This standing ring carries a rotary table on forty crossed rollers and lets a 30 mm bundle of cables through its middle. Its foot, the datum, rests in a 46 mm housing seat 2 mm deep and is held by six M3 screws from below on a 40 mm circle; the rollers, 4 x 3.8 mm, run on a 52 mm circle 7.5 mm up, inside a table ring of 53 mm bore that narrows to 49 mm at 13 mm up. A seal for a 40 mm shaft runs on it from 16.5 to 21.5 mm, the table's face is at 25 mm and must stay the highest point, and the loads are 500 N axially, 20 N m of tilt and up to 450 N on one roller at peak torque; 1,200 a year, greased and indoors.

Rolling contact at 450 N a roller calls for a hard race, so the ring is 100Cr6, turned from tube, induction-hardened and ground. Making race, foot and seal sleeve in one piece saves the wall of a separate bearing ring.

- The bore is 33 mm, leaving a 3.5 mm wall under the seal and room round the cables.
- The body is 51 mm across, 1 mm clear of the table ring all round, and stops at 12 mm, 1 mm below the narrower part.
- A 90-degree vee holds the rollers, which lie crosswise in turn and so carry load both ways. A groove 1 mm wide at its root lets the grinding wheel run out.
- The M3 threads are 7.5 mm deep. They pass between bore and race with 2 mm of wall inside and about 1.5 mm outside.
- The sleeve ends at 22 mm, 3 mm below the table's face, with a small chamfer. Its end is still 39.4 mm across, no smaller than the seal's free lip, so the seal goes on over a fitting sleeve.

The model, in CadQuery:

```python
"""Inner ring, its foot on z = 0; SEAT_Z, RACE_Z and FACE_Z are heights from the housing's mounting face, 7 below the foot."""

import math
import cadquery as cq

EDGE = 0.3  # broken edges and the mouths of holes
LEAD = 0.5  # lead-in on pilots and seats
ROOT = 0.5  # radius in the inside corners of hardened pieces
DRILL_POINT = 140
PITCH = {2.5: 0.45, 3: 0.5, 4: 0.7}  # ISO metric coarse threads
RUN_OUT = 2.5  # pitches of drilled hole beyond a thread
PILOT_PLAY = 0.02  # comes off the foot's diameter
THROUGH_BORE = 33
SEAT_D, SEAT_Z = 46, 7  # H7 seat of the inner ring
ROLLER_D = 4
ROLLER_CIRCLE, RACE_Z = 52, 14.5
RING_GAP = 1  # between the lands of the two rings
RACE_RELIEF_W, RACE_RELIEF = 1, 0.2  # groove at the root of each vee, and its depth past the apex
VEE = ROLLER_D / math.sqrt(2)  # from a roller's centre to the apex of a vee
FACE_Z = 32
SLEEVE_D, SLEEVE_SUNK = 40, 3
SLEEVE_LEAD = 0.8  # height of the chamfer on the sleeve's end
FOOT_H, INNER_BODY_H = 2.5, 12
INNER_M = 3
INNER_SCREWS = 6
INNER_CIRCLE = 40
INNER_THREAD_DEPTH = 7.5
INNER_H = FACE_Z - SLEEVE_SUNK - SEAT_Z
INNER_D = ROLLER_CIRCLE - RING_GAP
INNER_RACE = RACE_Z - SEAT_Z


def polar(radius, angle):
    return radius * math.cos(math.radians(angle)), radius * math.sin(math.radians(angle))


INNER_ANGLES = [90 + k * 360 / INNER_SCREWS for k in range(INNER_SCREWS)]
INNER_HOLES = [polar(INNER_CIRCLE / 2, a) for a in INNER_ANGLES]


def point_length(d):
    return d / 2 / math.tan(math.radians(DRILL_POINT / 2))


def drill_depth(m, thread_depth):
    return thread_depth + RUN_OUT * PITCH[m]


def turned(points):
    """A solid revolved about Z from its half section; points are (radius, height)."""
    return cq.Workplane("XZ").polyline(points).close().revolve(360, (0, 0, 0), (0, 1, 0))


def tapped_hole(m, depth, mouth=EDGE):
    """The cutter of a tapped hole, up from z = 0, with a chamfered mouth and the drill's point at its end."""
    core, drilled = m - PITCH[m], drill_depth(m, depth)
    return turned([
        (0, 0), (m / 2 + mouth, 0), (m / 2, mouth), (m / 2, depth),
        (core / 2, depth), (core / 2, drilled), (0, drilled + point_length(core)),
    ])


def raceway(z, side, stock=0):
    """The vee of one ring from its lower to its upper land; side is 1 in the output ring and -1 on the inner ring."""
    apex = VEE - stock * math.sqrt(2)
    lower = [(RING_GAP / 2, RING_GAP / 2 - apex), (apex - RACE_RELIEF_W / 2, -RACE_RELIEF_W / 2), (VEE + RACE_RELIEF, -RACE_RELIEF_W / 2)]
    return [(ROLLER_CIRCLE / 2 + side * r, z + h) for r, h in lower + [(r, -h) for r, h in lower[::-1]]]


bore, foot, body, sleeve = THROUGH_BORE / 2, (SEAT_D - PILOT_PLAY) / 2, INNER_D / 2, SLEEVE_D / 2
inside_corners = [(foot, FOOT_H), (sleeve, INNER_BODY_H)]


def is_inside_corner(edge):
    return edge.geomType() == "CIRCLE" and any(
        abs(edge.radius() - r) < 1e-3 and abs(edge.Center().z - z) < 1e-3 for r, z in inside_corners
    )


ring = turned([
    (bore + EDGE, 0), (foot - LEAD, 0), (foot, LEAD), (foot, FOOT_H), (body - EDGE, FOOT_H), (body, FOOT_H + EDGE), *raceway(INNER_RACE, -1),
    (body, INNER_BODY_H - EDGE), (body - EDGE, INNER_BODY_H), (sleeve, INNER_BODY_H), (sleeve, INNER_H - SLEEVE_LEAD), (sleeve - EDGE, INNER_H),
    (bore + LEAD, INNER_H), (bore, INNER_H - LEAD), (bore, EDGE),
])
ring = ring.edges().filter(is_inside_corner).fillet(ROOT)

screw_hole = tapped_hole(INNER_M, INNER_THREAD_DEPTH)
for x, y in INNER_HOLES:
    ring = ring.cut(screw_hole.translate((x, y, 0)))

result = ring
```
